A robot's wrist swings ±120° in a fork. A reducer holds it on one side; on the other it needs a pivot that also lets the tool motor's cables through. Measure from the outside face of that cheek, inward.

- Cheek: bore 33 mm; four M3 threads on a 42 mm circle.
- Ball bearing 30 × 42 × 7 in the wrist, from 8 to 15 mm in. It must not be squeezed endwise.
- The reducer already fixes the axis, so the pivot has to follow the bearing and not fight it.
- Two cable bundles with small plugs are drawn through and twist with the joint.
- A cover leaves about 14 mm outside the cheek.
- Radial load up to 300 N.
- 600 pieces a year.

The hole decides the shape: the plugs need all the room that a 30 mm bearing can give. A 25 mm bore leaves 2.5 mm of wall under the bearing. That is ample, since 300 N acts only 4 mm beyond the shoulder: 1.2 N m over 1,370 mm³ is about 1 MPa. C45 bar, turned with seat and body in one chucking, gives a true seat.

The body is 32.8 mm in the 33 mm bore. This play is deliberate. The bearing centres the pivot first, and then the four screws clamp its flange, so no side force is built into the joint. The shoulder stops 0.3 mm short of the bearing, and the inner ring can slide on its seat of 29.98 mm.

The flange is 50 mm across and only 2.5 mm thick, which leaves the cables height to bend under the cover. Both mouths of the bore have 1 mm chamfers, so that no sharp edge rubs the twisting bundles.

The model, in OpenSCAD:

```openscad
// Wrist pivot.

$fn = 96;

eps = 0.01;

bearing = [30, 42, 7];  // 6806: bore, outside, width
body = 33;
reach = 8;
bore = 25;
flange = [50, 2.5];  // diameter, thickness
bolts = [42, 4, 3, 45];  // pitch circle, count, size, first angle
pivot_play = 0.2;
lead = 0.5;  // lead-in chamfer
clearance = 3.4;  // M3

seat = bearing[0] - 0.02;
end = -reach - bearing[2];
step = 0.3 - reach;  // the bearing floats on its seat
mouth = bore / 25;  // wide mouths spare the cables

// z = 0 under the flange, on the cheek's outside face; z points outward,
// so depths into the cheek are negative. The cables run through its bore
module pivot_body() {
    r_bore = bore / 2;
    r_seat = seat / 2;
    r_body = (body - pivot_play) / 2;
    r_flange = flange[0] / 2;
    thick = flange[1];

    rotate_extrude()
        polygon([
            [r_bore, end + mouth],
            [r_bore + mouth, end],
            [r_seat - lead, end],
            [r_seat, end + lead],
            [r_seat, step],
            [r_body - lead, step],
            [r_body, step + lead],
            [r_body, 0],
            [r_flange, 0],
            [r_flange, thick - lead],
            [r_flange - lead, thick],
            [r_bore + mouth, thick],
            [r_bore, thick - mouth]
        ]);
}

module screws() {
    for (k = [0 : bolts[1] - 1])
        rotate([0, 0, bolts[3] + 360 * k / bolts[1]])
            translate([bolts[0] / 2, 0, -eps])
                cylinder(d = clearance, h = flange[1] + 2 * eps);
}

difference() {
    pivot_body();
    screws();
}
```
